Third in a servo's gear train, this wheel takes the drive from a 10-tooth steel pinion (module 0.4, 20°, profile shift +0.4) whose axis is 9.0 mm away, and reduces it 3.5 to 1. It is fixed to a 13-tooth steel pinion, 6.24 mm across, whose teeth are turned down to 5.48 mm for the last 1.95 mm. Heights count from that shoulder: the driving teeth span -0.7 to +1.95 mm, another wheel turns below -0.6 mm, and a fixed bush begins at +2.1 mm. The output shaft, 6.6 mm across, stands 10.8 mm from the wheel's axis. At stall the wheel passes 0.37 N·m; it turns at up to 243 rpm in grease. The yearly need is 30,000.

The ratio fixes 35 teeth. With a profile shift of -0.4 to match the pinion, the tip diameter is 14.48 mm, which clears the output shaft by 0.26 mm.

At stall the teeth carry 0.37 / 0.007 = 53 N. On a 2.1 mm face, with a form factor near 0.3, that is about 210 MPa. Half-hard brass takes it, cuts cleanly and runs well against steel.

The bore is 5.4 mm, so the pinion's turned-down teeth bite in by 0.04 mm a side and lock the two together without a key. The web rests on the pinion's shoulder. A dish 0.2 mm deep in the underside lets the rim reach below that shoulder, which gives the teeth their full face in the height available.

Dish, bore and tip diameter are turned in one chucking, and the teeth are hobbed on the bore, so they run true to it.

CAD program (FreeCAD, mm):

```python
"""Third wheel. Origin: on the axis, at the rim's underside, 0.2 mm below the pinion's shoulder."""

import math
import FreeCAD as App
import Part
from FreeCAD import Vector

BREAK = 0.1
THIRD_WHEEL = (0.4, 35, -0.4, 0.03)
PRESSURE_ANGLE = 20
BITE = 0.08  # a pinion's turned-down teeth bite into its wheel like a straight knurl
THIRD_FACE, THIRD_WEB, THIRD_RIM, THIRD_STUB = 2.1, 1.9, 11, 5.48
ORIGIN, AXIS = Vector(0, 0, 0), Vector(0, 0, 1)


def tan(degrees):
    return math.tan(math.radians(degrees))


def turned(points):
    """A half section through the Z axis, from (radius, height) points."""
    corners = [Vector(r, 0, z) for r, z in points]
    return Part.Face(Part.makePolygon(corners + corners[:1]))


def tip_d(gear):
    module, count, shift, _ = gear
    return module * (count + 2 + 2 * shift)


def tooth_gaps(gear, low, high):
    """The gaps between the involute teeth of a gear; a tooth stands on +X."""
    module, count, shift, thinning = gear
    pitch, tip, step = module * count / 2, tip_d(gear) / 2, 2 * math.pi / count
    base, root = pitch * math.cos(math.radians(PRESSURE_ANGLE)), tip - 2.25 * module
    start, end = max(base, root + 0.4 * module), tip + 0.05 * module

    def involute(r):
        a = math.acos(min(base / r, 1))
        return math.tan(a) - a

    def flank(r, side):
        half_tooth = (module * (math.pi / 2 + 2 * shift * tan(PRESSURE_ANGLE)) - thinning) / (2 * pitch) + involute(pitch) - involute(r)
        a = side * (step / 2 - half_tooth)
        return Vector(r * math.cos(a), r * math.sin(a), low)

    flanks = []
    for side in (-1, 1):
        curve = Part.BSplineCurve()
        curve.interpolate([flank(start + (end - start) * f, side) for f in (0, 0.15, 0.4, 0.7, 1)])
        flanks.append(curve.toShape())
    outside = Part.makePolygon([flank(end, -1), Vector(tip + module, 0, low), flank(end, 1)])
    bottom = Part.Arc(flank(start, 1), Vector(root, 0, low), flank(start, -1)).toShape()
    outline = Part.Wire([flanks[0]] + outside.Edges + [flanks[1], bottom])
    gap = Part.Face(outline).extrude(Vector(0, 0, high - low))
    return [gap.rotated(ORIGIN, AXIS, (180 + 360 * i) / count) for i in range(count)]


def cut_gear(section, gear, low, high):
    """A turned blank, with teeth from one height to another."""
    # the blank's seam lies in a gap, so that it splits no tooth
    profile = turned(section).rotated(ORIGIN, AXIS, 180 / gear[1])
    blank = profile.revolve(ORIGIN, AXIS, 360)
    return blank.cut(tooth_gaps(gear, low, high))


tip, bore, dish = tip_d(THIRD_WHEEL) / 2, (THIRD_STUB - BITE) / 2, THIRD_FACE - THIRD_WEB
section = [(bore + BREAK, dish), (THIRD_RIM / 2 - dish, dish), (THIRD_RIM / 2, 0), (tip - BREAK, 0), (tip, BREAK), (tip, THIRD_FACE), (bore, THIRD_FACE), (bore, dish + BREAK)]

result = cut_gear(section, THIRD_WHEEL, 0, THIRD_FACE)
Part.show(result)
```
